If a dust bag tears in the emptying dock of a robot vacuum, something must keep the dirt out of the 800 W blower underneath. The air goes down through slots in the chamber floor, all within 30 mm of one centre. A round collar with an 84 mm bore stands 10 mm high about that centre, and the bag lies on ribs 14 mm above the floor, none of which crosses the collar. The filter must stay put in the air stream, let no air past its edge, and come out by hand for cleaning when the bag is off. One goes into each dock, 60,000 a year.

It has to seal at its edge and still come out with two fingers, and an open foam disc does both without a frame. I cut it from sheet on a steel-rule die, which costs little and suits a plain outline.

The disc is 86 mm across for the 84 mm bore, so it is squeezed by 2 mm and holds itself. At 8 mm thick it stays below the collar's edge and 6 mm below the tops of the ribs, a gap that lets air spread over the foam instead of entering at one spot. The disc can't keep that gap open by itself: no rib crosses the collar, so without a support the suction can pull the bag down onto the collar and the foam and choke the flow. I therefore ask the designer of the dock's upper shell for a lift-out ABS grid over the disc, with its top at 14 mm, level with the ribs. It has six parallel bars, 1.6 mm thick, 6 mm deep and at a pitch of 15 mm, so that air runs in between them from both ends, and they are notched 2 mm at their ends to sit on the collar's edge. A single bar across the middle joins them; it is 3 mm wide and only 3 mm deep, and lies on the foam, so that air passes over it. For cleaning, the grid is lifted off first and then the disc. Squeezed into the bore, the disc's face is 55 cm², of which the grid covers 8; the rest is about 1.7 times the circle that holds the slots, so there is foam to spare as the middle clogs.

The model, in build123d:

```python
"""Inlet filter."""

import math
from build123d import *

DRAFT = 0.6
FAN_D = 84.0


def discs(places, d):
    with BuildSketch() as outline:
        with Locations(*places):
            Circle(d / 2)
    return outline.sketch


def disc(d, x=0.0, y=0.0):
    return discs([(x, y)], d)


PLANES = {"Z": (Plane.XY, Vector(0, 0, 1)), "X": (Plane.YZ, Vector(1, 0, 0)), "Y": (Plane.XZ, Vector(0, 1, 0))}


def prism(sketch, start, end, slope=DRAFT, axis="Z"):
    """Sketches extruded along an axis from start to end, narrowing by the draft. Across X a sketch reads (y, z), across Y (x, z)."""
    plane, way = PLANES[axis]
    pull, solids = way * math.copysign(1, end - start), []
    for face in (f for s in (sketch if isinstance(sketch, list) else [sketch]) for f in s.faces()):
        with BuildPart() as feature:
            extrude(Pos(way * start) * plane.location * face, amount=abs(end - start), dir=pull)
            if slope:
                draft([f for f in feature.faces() if abs(f.normal_at().dot(pull)) < 0.5], Plane(way * start, z_dir=pull), slope)
        solids += feature.solids()
    return solids[0] if len(solids) == 1 else solids


def pad(sketch, start, end, slope=DRAFT, axis="Z"):
    add(prism(sketch, start, end, slope, axis))


def plate(sketch, start, end, axis="Z"):
    pad(sketch, start, end, 0, axis)


with BuildPart() as foam:
    plate(disc(FAN_D + 2), 0, 8)  # the bars of the lift-out grid lie on its face

result = foam.part
```
